Please design the upper cover of a 17 g indoor quadcopter. Datum: craft centre on the floor, z up, nose toward -y.

- An X-shaped circuit board has its top at z 13.5, is 0.8 thick, and has 2.5 mm holes 16.4 mm out on the diagonals. Under them the lower shell has 1.4 mm holes with seats at z 12. At the nose the board is notched, 11.4 mm wide back to y -10.1 and 5.6 mm wide back to y -6.9.
- Four motors, 6.0 mm cans at x, y = ±16.5, end at z 19.8. Hold them against 1 mN m and 0.07 N of lift.
- Guard collars, bore 7.67 with four keyways 1.1 wide to radius 4.01, fit round each motor from z 18.6 to 20.7.
- Lower-shell loops stand 5.25 mm outboard of each motor axis; their bars' undersides are at z 14.7.
- Camera barrel: 4.1 mm, axis z 13.1, face y -13.3. Its 5 mm square holder, y -9.5 to -7.2, is pressed up by foam from below. The lower shell closes on the barrel's lower half, up to z 13.1.
- Switch knob: out to x -12.3, y ±1.5, z 13.7 to 14.7.
- A plugged-in board, the recorder, top z 17.3, spans x ±8.5, y -5.4 to 8.5, and must stay plugged. Its lamp, at x -5.7, y 7.1, must show from above.
- Blades sweep above z 22.

It must look glossy. 200,000 a year, moulds without side actions.

Gloss, stiff screw bosses and this volume point to ABS, injection moulded from a polished cavity. The general wall is 1 mm, and every opening lies along the draw. Behind this skin about 0.6 mm is safe: ribs and posts as thick as the skin would be 0.4 mm over, and sink marks would show in the gloss. So all ribs and posts inside the cover are about 0.6 mm thick at the skin. The boss walls are 1.1 mm there, to hold the screws, which is 0.5 mm over. A groove 0.3 mm deep in the skin's inside therefore relieves each boss; it follows the slope of the arm, so 0.7 mm of skin is left. The ribs outside the necks are 1 mm wide, to fit the collars' keyways.

Each motor sits in a pod. Its 5.94 mm bore grips the can by 0.06 mm, and a lip with a 4.2 mm hole takes the lift. Outside, a 7.75 mm neck is 0.08 mm tight in the guard's collar, and up to 0.14 mm once the can has spread it. The mould must hold the bore to ±0.04 mm and the neck to ±0.045 mm, or the grip can vanish. Four ribs key the collar, and four slits let the neck spread.

Four 2.9 mm bosses stand on the board, with 0.9 mm pilots for 1.2 mm screws from below. Their 2.3 mm spigots locate the board but are only 0.65 mm long, so the screws clamp the board and not the spigots. At each arm tip a 1 mm high catch reaches 5.6 mm from the motor axis, so it overlaps the loop's bar by 0.3 mm.

Four posts end 0.1 mm above the plugged-in board and keep it down. A half-round hood closes on the camera's barrel. The crown peaks at z 21.1, below the blades.

The part in FreeCAD (millimetres):

```python
"""Canopy."""

import math
import FreeCAD as App
import Part
from FreeCAD import Vector

MOTOR_PITCH = 33  # side of the square of motors
REACH = MOTOR_PITCH / math.sqrt(2)  # from the middle to a motor
ARMS = {"rear left": 45, "rear right": 135, "front right": 225, "front left": 315}
QUARTERS = (0, 90, 180, 270)
WAIST = 11  # from the middle to the hollow between two arms
WAIST_R = 16.8
STAR_R = 21  # the arms run this far, into the pods
POD_R, POD_BLEND = 4.8, 0.8
TIP_LOBE = 3.3
SEAM_Z = 12.7  # rim of the lower shell
BOARD_T = 0.8
DECK_Z = SEAM_Z + BOARD_T  # rim of the canopy
DRAFT = 1
LEAD_IN = 0.3
ROOT_R = 0.25  # inside corners of the motor seats
FIT = 0.1  # round a part that is only located
SCREW_AT = 16.4  # along the arm
SCREW_PILOT, SCREW_PILOT_TOP = 0.9, 17.4
BOSS_D, SPIGOT_D, SPIGOT_L = 2.9, 2.3, 0.65
GROOVE_W, GROOVE_DEPTH = 0.5, 0.3  # in the skin's inside round each boss, against sink marks; the width is at the rim's height, and draft leaves about 0.35 at the skin
MOTOR_D = 6
MOTOR_Z = 19.8  # front face
CANOPY_WALL = 1
RIB_W = 0.5  # at the free edge; with their draft, ribs and posts reach 0.6 at the skin, so that the gloss doesn't sink
CROWN = [(0, 21.1), (6.8, 20.5), (12.7, 19.2), (16.5, 18.5), (STAR_R, 18.3)]  # radius, height
FLANK = [(0.2, 16.3), (2.3, 18.9), (5.7, 21.5)]  # in from the rim, height
FLANK_BLEND = 0.9
SHOULDER_R, SHOULDER_Z, SHOULDER_EDGE = 4.5, 17.7, 0.55
NECK_D, NECK_TOP = 7.75, 20.7
NECK_RIB_W, NECK_RIB_R = 1, 4.05
SLIT_W, SLIT_AT = 0.9, 22  # the can shows through a slit so many degrees to both sides of each side rib
LIP_HOLE = 4.2  # the lip is the motor's upper stop
MOTOR_GRIP = 0.06  # the pod's bore is this much under the can
CATCH_R, CATCH_H = 5.6, 1
LAMP_HOLE, LAMP_AT = 1, (-5.7, 7.1)
POST_D, POST_IN = 0.55, 0.9  # four posts, so far inside the recorder's corners, keep it plugged in
SWITCH_WINDOW_W, SWITCH_WINDOW_H = 4.1, 1.4
PANEL_W, PANEL_TOP, PANEL_Y = 7.4, 16.6, -11.6
HOOD_R, HOOD_EDGE = 3.35, 0.5
LENS_Z = SEAM_Z + BOARD_T / 2
LENS_Y = -13.3
BARREL_D, BARREL_L = 4.1, 3.8
HOLDER_W, HOLDER_L = 5, 2.3
HOLDER_BACK = LENS_Y + BARREL_L + HOLDER_L
BARREL_GRIP = 0.06  # the hood's bore is this much under the barrel
SADDLE_W, SADDLE_X, SADDLE_DEPTH, SADDLE_L = RIB_W, 1.9, 0.8, 1.6
LINK_H = 3
RECORDER_Z, RECORDER_HALF, RECORDER_FRONT = DECK_Z + LINK_H, 8.5, -5.4


def lean(height, angle=DRAFT):
    return height * math.tan(math.radians(angle))


def polar(radius, angles):
    """Placements on a circle about z, each with its x pointing outward."""
    places = []
    for angle in angles:
        turn = App.Rotation(Vector(0, 0, 1), angle)
        places.append(App.Placement(turn.multVec(Vector(radius, 0, 0)), turn))
    return places


def placed(shape, places):
    return [shape.transformed(place.toMatrix()) for place in places]


def pods():
    """The four motor axes, each with its x pointing outward."""
    return polar(REACH, ARMS.values())


def screw_places():
    return polar(SCREW_AT, ARMS.values())


def tips(reach):
    """The centres of four lobes that end so far beyond the motor axes."""
    return polar(REACH + reach - TIP_LOBE, ARMS.values())


def waist_axes():
    return polar(WAIST + WAIST_R, QUARTERS)


def profile(points, corner=None, radius=0):
    """The face inside the points, with one corner rounded if a radius is given."""
    if not radius:
        return Part.Face(Part.makePolygon(points + points[:1]))
    tip = points[corner]
    back = (points[corner - 1] - tip).normalize()
    ahead = (points[(corner + 1) % len(points)] - tip).normalize()
    half = back.getAngle(ahead) / 2
    first = tip + back * (radius / math.tan(half))
    last = tip + ahead * (radius / math.tan(half))
    middle = tip + (back + ahead).normalize() * (radius / math.sin(half) - radius)
    path = Part.makePolygon([last] + points[corner + 1:] + points[:corner] + [first])
    return Part.Face(Part.Wire([Part.Arc(first, middle, last).toShape()] + path.Edges))


def turned(outline, corner=None, radius=0):
    """An outline of (radius, height) turned about z; one corner can be rounded."""
    section = profile([Vector(-r, 0, z) for r, z in outline], corner, radius)
    return section.revolve(Vector(0, 0, 0), Vector(0, 0, 1), 360)


def along_lens(outline, corner, radius):
    """The upper half of an outline of (radius, y) turned about the lens axis."""
    section = profile([Vector(r, y, LENS_Z) for r, y in outline], corner, radius)
    return section.revolve(Vector(0, 0, LENS_Z), Vector(0, -1, 0), 180)


def drafted_block(foot, width, length, height, draft):
    """A block on the centre of its foot, its four sides leaning inward by the draft."""
    sections = []
    for rise in (0, height):
        x, y = width / 2 - lean(rise, draft), length / 2 - lean(rise, draft)
        sections.append(Part.makePolygon([foot + Vector(i * x, j * y, rise)
                                          for i, j in ((-1, -1), (1, -1), (1, 1), (-1, 1), (-1, -1))]))
    return Part.makeLoft(sections, True, True)


def pod_blend(z0, z1, r0, narrower, r1):
    """Fills the two corners between an arm and its pod, from radius r0 at z0 to r1 at z1, where the arm is so much narrower."""
    waist = Vector((WAIST + WAIST_R) / math.sqrt(2) - REACH, (WAIST + WAIST_R) / math.sqrt(2), 0)
    sections = []
    for z, pod, rim in ((z0, r0 - 0.03, WAIST_R + 0.03), (z1, r1 - 0.03, WAIST_R + narrower + 0.03)):
        a, b = pod + POD_BLEND, rim - POD_BLEND
        angle = math.atan2(waist.y, waist.x) + math.acos((a * a + waist.Length ** 2 - b * b) / (2 * a * waist.Length))
        centre = Vector(a * math.cos(angle), a * math.sin(angle), 0)
        to_pod, to_arm = centre * (-1 / a), (centre - waist) * (1 / b)
        centre = centre + Vector(0, 0, z)
        start, end = centre + to_pod * POD_BLEND, centre + to_arm * POD_BLEND
        arc = Part.Arc(start, centre + (to_pod + to_arm).normalize() * POD_BLEND, end)
        sides = Part.makePolygon([end, centre + (to_pod + to_arm) * POD_BLEND, start])
        sections.append(Part.Wire([arc.toShape()] + sides.Edges))
    corner = Part.makeLoft(sections, True, True)
    return [corner, corner.mirror(Vector(0, 0, 0), Vector(0, 1, 0))]


def hood():
    root = -WAIST + CANOPY_WALL - 0.2
    return along_lens([(0, root), (HOOD_R, root), (HOOD_R, PANEL_Y - 0.5), (HOOD_R - 0.3, LENS_Y), (0, LENS_Y)], 3, HOOD_EDGE)


def lens_bore():
    return Part.makeCylinder((BARREL_D - BARREL_GRIP) / 2, BARREL_L + 1, Vector(0, LENS_Y - 1, LENS_Z), Vector(0, 1, 0))


def canopy_star(inset=0.0):
    """The crown with its four flanks, so far inside the skin."""
    foot = DECK_Z - inset
    (knee_in, knee_z), *slope = FLANK
    rim = WAIST_R + inset
    blend = FLANK_BLEND - 0.5 * inset
    knee = Vector(rim + knee_in, 0, knee_z - 0.35 * inset)
    upper = [Vector(WAIST_R + r + 0.7 * inset, 0, z - 0.72 * inset) for r, z in slope]
    under = DECK_Z - 2
    low = Vector(rim - 2 * knee_in / (knee_z - DECK_Z), 0, under)

    # the blend at the knee touches the straight wall and the arc above it
    circle = Part.Arc(knee, *upper).toShape().Curve
    up = (knee - low).normalize()
    out = Vector(up.z, 0, -up.x)
    inner_r = circle.Radius - blend
    offset = knee + out * blend - circle.Center
    along = math.sqrt(offset.dot(up) ** 2 - offset.dot(offset) + inner_r ** 2) - offset.dot(up)
    centre = knee + out * blend + up * along
    on_wall = centre - out * blend
    on_arc = circle.Center + (centre - circle.Center) * (circle.Radius / inner_r)
    middle = centre + (on_wall + on_arc - centre * 2).normalize() * blend

    rest = Part.makePolygon([upper[-1], Vector(upper[-1].x, 0, 23), Vector(0, 0, 23), Vector(0, 0, under), low, on_wall])
    section = Part.Wire([Part.Arc(on_wall, middle, on_arc).toShape(), Part.Arc(on_arc, *upper).toShape()] + rest.Edges)
    flank = Part.Face(section).revolve(Vector(0, 0, 0), Vector(0, 0, 1), 360)

    points = [Vector(r, 0, z - inset) for r, z in CROWN]
    crown = Part.BSplineCurve()
    crown.interpolate(Points=points, InitialTangent=Vector(1, 0, 0), FinalTangent=Vector(1, 0, 0))
    rest = Part.makePolygon([points[-1], Vector(STAR_R, 0, foot), Vector(0, 0, foot), points[0]])
    star = Part.Face(Part.Wire([crown.toShape()] + rest.Edges)).revolve(Vector(0, 0, 0), Vector(0, 0, 1), 360)
    return star.cut(placed(flank, waist_axes()))


def pod_body():
    neck = NECK_D / 2
    return turned([(0, DECK_Z), (POD_R, DECK_Z), (SHOULDER_R, SHOULDER_Z), (neck, SHOULDER_Z),
                   (neck, NECK_TOP - LEAD_IN), (neck - LEAD_IN, NECK_TOP), (0, NECK_TOP)], 2, SHOULDER_EDGE)


def pod_room():
    """The motor's seat, up to its lip."""
    bore, ceiling = (MOTOR_D - MOTOR_GRIP) / 2, SHOULDER_Z - CANOPY_WALL
    return turned([(0, DECK_Z - CANOPY_WALL), (POD_R - CANOPY_WALL + 0.05, DECK_Z - CANOPY_WALL), (SHOULDER_R - CANOPY_WALL + 0.08, ceiling - 0.4),
                   (bore, ceiling + 0.5), (bore, MOTOR_Z), (LIP_HOLE / 2, MOTOR_Z), (LIP_HOLE / 2 - lean(1, 2 * DRAFT), NECK_TOP), (0, NECK_TOP)], 4, ROOT_R)


def switch_window():
    return drafted_block(Vector(-WAIST, 0, DECK_Z - 0.5), 3, SWITCH_WINDOW_W + 0.06, SWITCH_WINDOW_H + 0.5, DRAFT)


def make_canopy():
    # boss, stands on the board
    top = CROWN[3][1]  # past the groove, into the skin
    height = top - DECK_Z
    boss = Part.makeCone(BOSS_D / 2, BOSS_D / 2 + lean(height), height, Vector(0, 0, DECK_Z))
    boss = boss.fuse(drafted_block(Vector(0, 0, DECK_Z), RIB_W, 7, height, -DRAFT))

    groove_r = BOSS_D / 2 + GROOVE_W
    groove = Part.makeCone(groove_r, groove_r - lean(height), height, Vector(0, 0, DECK_Z))
    groove = canopy_star(CANOPY_WALL - GROOVE_DEPTH).common(placed(groove, screw_places())[0])  # follows the skin round one boss

    # saddle: two stepped ribs lie on the camera's holder and stop it in front
    foot, front = LENS_Z + HOLDER_W / 2 - SADDLE_DEPTH, HOLDER_BACK - HOLDER_L
    length = WAIST + front + SADDLE_L
    middle = HOLDER_BACK - HOLDER_L / 2
    step_top = (HOLDER_L + FIT) / 2
    step_foot = step_top + lean(SADDLE_DEPTH, 10)
    step = profile([Vector(-HOLDER_W, middle - step_foot, foot), Vector(-HOLDER_W, middle + step_foot, foot),
                    Vector(-HOLDER_W, middle + step_top, foot + SADDLE_DEPTH), Vector(-HOLDER_W, middle - step_top, foot + SADDLE_DEPTH)])
    step = step.extrude(Vector(2 * HOLDER_W, 0, 0))
    saddle = [drafted_block(Vector(side * SADDLE_X, -WAIST + length / 2, foot), SADDLE_W, length, CROWN[0][1] - foot, -DRAFT / 2).cut(step)
              for side in (1, -1)]

    # room
    post_h = CROWN[0][1] - RECORDER_Z
    posts = [Part.makeCone(POST_D / 2, POST_D / 2 + lean(post_h), post_h, Vector(side * (RECORDER_HALF - POST_IN), y, RECORDER_Z + BOARD_T + FIT))
             for side in (1, -1) for y in (RECORDER_HALF - POST_IN, RECORDER_FRONT + POST_IN)]
    room = canopy_star(CANOPY_WALL).cut(saddle).cut(posts)
    room = room.fuse(placed(pod_room(), pods()))
    room = room.fuse(placed(groove, polar(0, QUARTERS)))
    room = room.cut(placed(boss, screw_places()))

    # neck rib, keys the guard
    root = NECK_RIB_R - 0.3
    neck_rib = profile([Vector(r, -NECK_RIB_W / 2, z) for r, z in (
        (root, SHOULDER_Z - 0.3), (NECK_RIB_R, SHOULDER_Z - 0.3), (NECK_RIB_R, NECK_TOP - 0.8), (root, NECK_TOP - LEAD_IN))])
    neck_rib = neck_rib.extrude(Vector(0, NECK_RIB_W, 0))

    slit = drafted_block(Vector(0, 0, SHOULDER_Z + FIT), SHOULDER_R - LIP_HOLE / 2, SLIT_W, NECK_TOP - SHOULDER_Z, -DRAFT / 2)

    # canopy
    canopy = canopy_star().fuse(placed(pod_body(), pods()))
    blends = pod_blend(DECK_Z, FLANK[0][1], POD_R, FLANK[0][0], POD_R - 0.24)
    canopy = canopy.fuse([corner for blend in blends for corner in placed(blend, pods())])
    canopy = canopy.fuse(placed(neck_rib, [pod * way for pod in pods() for way in polar(0, QUARTERS)]))

    # catches for the loops
    catch = Part.makeCone(TIP_LOBE, TIP_LOBE - lean(CATCH_H), CATCH_H, Vector(0, 0, DECK_Z))
    canopy = canopy.fuse(placed(catch, tips(CATCH_R)))

    # flat panel round the lens
    panel = drafted_block(Vector(0, PANEL_Y + 0.75, DECK_Z), PANEL_W, 1.5, PANEL_TOP - DECK_Z, 2 * DRAFT)
    panel = panel.makeFillet(0.25, [e for e in panel.Edges if e.CenterOfMass.z > PANEL_TOP - 0.01])
    canopy = canopy.fuse(panel)
    canopy = canopy.fuse(hood()).removeSplitter()

    canopy = canopy.cut(room.common(Part.makeBox(60, 60, 20, Vector(-30, -30, DECK_Z))))

    # spigots locate the board and end short of its underside, so the screws clamp it
    end = DECK_Z - SPIGOT_L
    spigot = turned([(0, end), (SPIGOT_D / 2 - 0.2, end), (SPIGOT_D / 2, end + 0.2), (SPIGOT_D / 2, DECK_Z), (0, DECK_Z)])
    pilot = turned([(0, SEAM_Z), (SCREW_PILOT / 2 + 0.2, SEAM_Z), (SCREW_PILOT / 2 + 0.02, SEAM_Z + LEAD_IN),
                    (SCREW_PILOT / 2 - 0.02, SCREW_PILOT_TOP), (0, SCREW_PILOT_TOP)])
    canopy = canopy.fuse(placed(spigot, screw_places()))
    canopy = canopy.cut(placed(pilot, screw_places()))

    slit_angles = [side + offset for offset in (SLIT_AT, -SLIT_AT) for side in (90, 270)]
    canopy = canopy.cut(placed(slit, [pod * way for pod in pods() for way in polar(MOTOR_D / 2, slit_angles)]))
    canopy = canopy.cut(lens_bore())
    canopy = canopy.cut(switch_window())
    canopy = canopy.cut(Part.makeCylinder(LAMP_HOLE / 2, 4, Vector(*LAMP_AT, SHOULDER_Z)))
    return canopy.removeSplitter()


result = make_canopy()
Part.show(result)
```
